- A stand between two cable drums. It carries two small shoes that rise and sink as the cables unwind.
- Datum: midway between the drums' axes, on top of the drive plate.
- Cables: 28 mm to each side, 32 mm up. A 3 mm hose leads forward from each shoe on that line.
- Shoes: 14 mm high, 3 to 33 mm aside and 11 to 29 mm ahead. Each needs 7.6 mm of travel, roughly centred on the cables' height, and runs 0.3 mm off its drum.
- Each shoe slides on two upright pins, 4 x 35 mm, 8 and 20 mm aside and 24 mm ahead. A 6 mm lid holds the pins' upper 3 mm.
- Screws: two M4 x 60, through the lid into threads in the plate, 14 mm to each side and 40 mm ahead.
- The drums' belts, on their rollers, reach to 10 mm ahead near the stand. From 41 mm aside on, they reach to 69 mm ahead.
- Force on a shoe: up to 14 N. Clean and dry, 60 a year.

The pins must stand upright and in the right place, or the shoes bind. So the stand is one milled block of aluminium 6061-T6, with the pins' seats reamed in a jig.

It has the shape of a step. The floor is 20.5 mm high and the front wall 43.5 mm, which gives 23 mm of room centred on the cables. A 14 mm shoe can move 9 mm in it, against 7.6 mm needed. The seats are 3.98 mm wide and 9 mm deep, a press fit for the 4 mm pins.

The block is 50 mm wide, so each hose passes its side with 1.5 mm to spare. It starts 12 mm ahead of the datum, 2 mm clear of the belts. The wall is 17 mm thick and stands 2 mm off the shoes. Two 4.5 mm holes run down through it, so long screws clamp lid and stand to the plate together.

The screws' holes alone would leave the stand 0.25 mm of play each way, nearly all of the 0.3 mm between shoe and drum. So two 4 x 24 mm dowels place it on the plate. Their 4.02 mm holes run down through the floor in the 6 mm between the shoes, 16 and 28 mm ahead, and are reamed in the pins' jig. The play in them takes at most 0.03 mm off the gap at the drums.

The plate's designer is asked for two 3.98 mm through holes below them, reamed in one setting with the drums' seats. The shoes reach into the drums' grooves, so the stand has to slide in from the front. Only then are the dowels driven in from above, 8 mm into the plate, and the lid goes on last.

The part in CadQuery (millimetres):

```python
"""Wire guide."""

import cadquery as cq

SIDES = (1, -1)
WIRE_Z = 907
PLATE_Z = WIRE_Z - 32
GUIDE_HALF, GUIDE_Y, GUIDE_WALL_Y, GUIDE_ROOM, GUIDE_LID_T, GUIDE_PIN = 25, (-48, -12), -31, 23, 6, (4, 35)
SHOE_PINS = [(20, -24), (8, -24)]
GUIDE_SCREWS = [(-14, -40), (14, -40)]
GUIDE_DOWELS = [(0, -28), (0, -16)]  # between the shoes; they place the stand on the plate
DOWEL = (4, 24)
CLEARANCE = {3: 3.4, 4: 4.5, 5: 5.5, 6: 6.6, 8: 9, 10: 11}
PRESS = 0.02  # by this the pins' seats are tight
DOWEL_HOLE = DOWEL[0] - PRESS


def at_height(z):
    return cq.Workplane("XY", origin=(0, 0, z))


def slab(x, y, z):
    """A box between these limits."""
    return cq.Workplane("XY").box(x[1] - x[0], y[1] - y[0], z[1] - z[0], centered=False).translate((x[0], y[0], z[0]))


GUIDE_H = WIRE_Z + GUIDE_ROOM / 2 - PLATE_Z
GUIDE_FLOOR, GUIDE_PIN_Z = GUIDE_H - GUIDE_ROOM, GUIDE_H + GUIDE_LID_T / 2 - GUIDE_PIN[1]
GUIDE_PINS = [(side * x, y) for side in SIDES for x, y in SHOE_PINS]


def make_wire_guide():
    """The stand of the two guide shoes, which slide on pins between its floor and its lid."""
    return (
        slab((-GUIDE_HALF, GUIDE_HALF), GUIDE_Y, (0, GUIDE_H))
        .edges("|Z")
        .fillet(2)
        .cut(slab((-GUIDE_HALF, GUIDE_HALF), (GUIDE_WALL_Y, 0), (GUIDE_FLOOR, GUIDE_H)))
        .copyWorkplane(at_height(GUIDE_FLOOR))
        .pushPoints(GUIDE_PINS)
        .hole(DOWEL_HOLE, GUIDE_FLOOR - GUIDE_PIN_Z)
        .copyWorkplane(at_height(GUIDE_H))
        .pushPoints(GUIDE_SCREWS)
        .hole(CLEARANCE[4], GUIDE_H)
        .copyWorkplane(at_height(GUIDE_FLOOR))
        .pushPoints(GUIDE_DOWELS)
        .hole(DOWEL[0] + PRESS, GUIDE_FLOOR)  # the dowels slide through, and are tight in the plate
    )


result = make_wire_guide()
```
